- Side wall of a small outdoor robot's chassis. It carries the left rear wheel drive and lets the battery out sideways. Two a year.
- Datum: wheel axis; x forward, z up, mm.
- Wheel drive: enters from outside. Its 118 case passes through the wall; its 150 flange seats on the outer face, with four M8 screws on a 134 circle at 45°.
- Battery: 200 x 140 section, centred at x 322, z 47. Its cover has M5 screws at ±108, ±55 from that centre.
- Lid: underside at z 172; M4 screws at x −68, 32, 192, 432 and 517.
- Floor pan meets the inner face: underside at z −81 back from x 90, rising to −36 at x 152, then level. The outside of its rear wall is at x −86. A 12 thick front wall ends at x 544.
- The front axle's box starts at x 556. The tyre runs 27 outside the outer face.
- Wheel load: 500 N up, 110 outboard; 400 N sideways at the ground, 200 below the axis; 85 N·m drive torque.
- Rain and grit.

One flat plate can hold the drive, frame the battery opening and close the box, so I cut it by laser from 8 mm 5052-H32, which also welds well to pan and front wall.

The wheel puts 500 N x 0.11 m + 400 N x 0.2 m = 135 N·m on the flange. The upper and lower screws are 95 mm apart, so each takes about 0.7 kN. M8 threads cut straight into the 8 mm plate are enough, and no nuts are needed inside.

The hole is 118.4 mm, so the drive goes in as a unit. Only the rear part reaches down to z −85, because the 150 mm flange needs z −75. Ahead of it the lower edge rises to −40 and follows the pan.

The battery window has 2 mm of play at each end and 3 mm above and below. The lid's M4 threads go into the top edge, with 2 mm of metal on either side.

The model, in build123d:

```python
"""Left chassis side. Here x is forward, y up and z inward from the outer face; the wheel axis is at x -322, y 200."""

import math
from functools import cache
from build123d import *

WHEEL_X, AXLE_Z = 322, 200
HUB_PCD = 134
CASE_FLANGE_D = 118
SIDE_T = 8
CHASSIS_REAR = -412
CHASSIS_FRONT = 222
CHASSIS_TOP = 372
BELLY_Z = 115
WAIST_Z = 160
WAIST_X = (-232, -170)
CHASSIS_LID_X = (-390, -290, -130, 110, 195)
BATTERY, BATTERY_Z = (200, 300, 140), 177
HATCH_SCREWS = [(x, z) for x in (-108, 108) for z in (-55, 55)]
METRIC = {2: (0.4, 3.8, 1.5), 2.5: (0.45, 4.5, 2), 3: (0.5, 5.5, 2.5), 4: (0.7, 7, 3), 5: (0.8, 8.5, 4), 6: (1, 10, 5), 8: (1.25, 13, 6), 10: (1.5, 16, 8)}
CLEAR = {2: 2.4, 2.5: 2.9, 3: 3.4, 4: 4.5, 5: 5.5, 6: 6.6, 8: 9, 10: 11}
DOWN = (Align.CENTER, Align.CENTER, Align.MAX)
FACE_Y = Rot(-90, 0, 0)


def circle_of(pcd, count, start=0):
    """Points on a pitch circle."""
    return [(pcd / 2 * math.cos(a), pcd / 2 * math.sin(a)) for a in (math.radians(start + k * 360 / count) for k in range(count))]


def on_level(points, z):
    return [Pos(x, y, z) for x, y in points]


def outline(points, plane=Plane.XY, radius=0):
    with BuildSketch(plane) as sketch:
        with BuildLine():
            Polyline(*points, close=True)
        make_face()
        if radius:
            fillet(sketch.vertices(), radius)
    return sketch.sketch


def oblong(x, y, radius=0):
    return outline([(x[0], y[0]), (x[1], y[0]), (x[1], y[1]), (x[0], y[1])], radius=radius)


def half_section(*points):
    """Radius and height of a turned piece."""
    return outline(points, Plane.XZ)


@cache
def hole_shape(d, depth, kind):
    pitch = METRIC[d][0]
    core, sunk = (d - pitch) / 2, 1.12 * d
    sides = {"blind": [(0, 0), (d / 2, 0), (d / 2, -depth), (core, -depth), (core, -depth - 3 * pitch), (0, -depth - 3 * pitch - 0.6 * core)],
             "sunk": [(0, 0.5), (sunk + 0.5, 0.5), (CLEAR[d] / 2, CLEAR[d] / 2 - sunk), (CLEAR[d] / 2, -depth), (0, -depth)]}
    with BuildPart() as hole:
        revolve(half_section(*sides[kind]), Axis.Z)
    return hole.part


def drill(places, d, depth):
    """A plain or tapped hole from each place down its z axis."""
    with Locations(*places):
        Cylinder(d / 2, depth, align=DOWN, mode=Mode.SUBTRACT)


def tap_blind(places, d, depth):
    with Locations(*places):
        add(hole_shape(d, depth, "blind"), mode=Mode.SUBTRACT)


def drive_seat(x):
    """The hole for a wheel drive, and its four threads."""
    drill([Pos(x, AXLE_Z, SIDE_T)], CASE_FLANGE_D + 0.4, SIDE_T)
    drill([Pos(x, AXLE_Z) * p for p in on_level(circle_of(HUB_PCD, 4, 45), SIDE_T)], 8, SIDE_T)


BATTERY_MID = BATTERY_Z + BATTERY[2] / 2


def chassis_side(window):
    with BuildPart() as side:
        extrude(outline([(CHASSIS_REAR, BELLY_Z), (WAIST_X[0], BELLY_Z), (WAIST_X[1], WAIST_Z), (CHASSIS_FRONT, WAIST_Z), (CHASSIS_FRONT, CHASSIS_TOP), (CHASSIS_REAR, CHASSIS_TOP)], radius=2), SIDE_T, dir=(0, 0, 1))
        drive_seat(-WHEEL_X)
        tap_blind([Pos(x, CHASSIS_TOP, SIDE_T / 2) * FACE_Y for x in CHASSIS_LID_X], 4, 11)
        if window:
            extrude(oblong((-BATTERY[0] / 2 - 2, BATTERY[0] / 2 + 2), (BATTERY_Z - 3, BATTERY_Z + BATTERY[2] + 3), 3), SIDE_T, mode=Mode.SUBTRACT)
            drill([Pos(x, BATTERY_MID + z, SIDE_T) for x, z in HATCH_SCREWS], 5, SIDE_T)
    return side.part


@cache
def make_left_chassis_side():
    return chassis_side(True)


result = make_left_chassis_side()
```
